A bar of work lamps stands just above the top edge of an armoured wall and forward of it, on brackets that rise from the wall's back. Four of these parts hold it at its distance, one round each bolt.

Requirements:
- Fill the 92.2 mm between the flat front of a 12 mm bracket and the flat back of the lamp bar's 4 mm face.
- Let an M8 × 110 bolt pass from the bar into the bracket's thread, tightened to about 15 kN.
- Hold the bar, 16 kg with its lamps, through 5 g shocks without the joint opening.
- Withstand rain and road dirt.
- Supply: 48 a year.

The bolt pulls and the spacer pushes back, so all it needs is two square ends and enough ring area. Tube in mild steel, 20 mm outside with a 5 mm wall, is sawn to 92.2 mm and painted.

The ring has 236 mm², so 15 kN of bolt force gives 64 MPa. The outside diameter matters more, because it keeps the joint shut when the bar shakes. Each spacer sees 16 × 9.81 × 5 / 4 = 196 N at 92 mm, or 18 Nm. With 15 kN of preload, a 20 mm ring with a 10 mm bore starts to gape only at 47 Nm. The 10 mm bore leaves 1 mm round the bolt, so the spacer slips on easily. The bar is lined up before tightening by the play in its own 9 mm holes, 0.5 mm round each bolt.

The model, in CadQuery:

```python
"""Lamp bar spacer."""

import cadquery as cq

ARMOUR = 14.2
LAMP_BAR_FRONT = 82
BAR_FACE_T = 4

SPACER_D, SPACER_WALL, SPACER_LONG = 20, 5, LAMP_BAR_FRONT - BAR_FACE_T + ARMOUR

result = (
    cq.Workplane("XY")
    .circle(SPACER_D / 2)
    .circle(SPACER_D / 2 - SPACER_WALL)
    .extrude(SPACER_LONG)
)
```
